The operator's side of a pump controller needs a printed face. It sticks to a flat metal fascia, 182 x 126, which has the flush heads of pressed-in studs and standoffs in its surface. From the fascia's middle, u is to the right and v is up:

- seven round key caps, 10 across, at v -21, u -60 to 60 in steps of 20; they travel 0.3
- six lamp tips, 3 across, at u 24, v 29 down to -6 in steps of 7
- a display with a viewing area of 65 x 16 at (-28, 12); a clear sheet, 72 x 25, sits in the fascia's opening there and is held only by this face
- a service socket that needs 32 x 13.5 at (54, 18)

Staff wipe it with alcohol. Quantity: 1,500 a year.

Polyester film withstands alcohol and takes print, and a steel-rule die cuts the outline and every opening in one stroke. At 0.2 mm it lies flat and hides the stud and standoff heads.

It covers the whole fascia, with 1 mm corner radii that are less likely to lift than sharp ones. The key holes are 11.5 mm, 0.75 mm clear of the caps all round, so a key cannot drag on the film. The lamp holes are 4 mm, which leaves 3 mm of film between neighbours.

The display opening is only as large as the viewing area. Behind it, the clear sheet overlaps the film by 3.5 mm at the ends and 4.5 mm above and below, and that border takes the adhesive.

The part in FreeCAD (millimetres):

```python
"""Overlay."""

import FreeCAD as App
import Part
from FreeCAD import Vector

FILM = 0.2
FASCIA = (182, 126)
DISPLAY_AT = (-28, 12)
DISPLAY_VIEW = (65, 16)
KEYS = [(20 * k, -21) for k in range(-3, 4)]
KEY_HOLE = 11.5
LAMPS, LAMP_HOLE = [(24, 29 - 7 * k) for k in range(6)], 4
RS232_AT, RS232_WINDOW = (54, 18), (32, 13.5)
OVERLAY_HOLES = [(KEY_HOLE, KEYS), (LAMP_HOLE, LAMPS)]


def pad(sides, z0, z1, at=(0, 0), radius=1):
    """Rounded rectangle, extruded from z0 to z1."""
    (length, width), (x, y) = sides, at
    height = z1 - z0
    box = Part.makeBox(length, width, height, Vector(x - length / 2, y - width / 2, z0))
    corners = [e for e in box.Edges if e.BoundBox.ZLength > height / 2]
    return box.makeFillet(radius, corners)


def boss(diameter, z0, z1, at=((0, 0),)):
    """Circles, extruded from z0 to z1."""
    return [Part.makeCylinder(diameter / 2, z1 - z0, Vector(x, y, z0)) for x, y in at]


cutters = [
    pad(DISPLAY_VIEW, 0, FILM, DISPLAY_AT),
    pad(RS232_WINDOW, 0, FILM, RS232_AT),
]
for diameter, points in OVERLAY_HOLES:
    cutters += boss(diameter, 0, FILM, points)

result = pad(FASCIA, 0, FILM).cut(cutters)
Part.show(result)
```
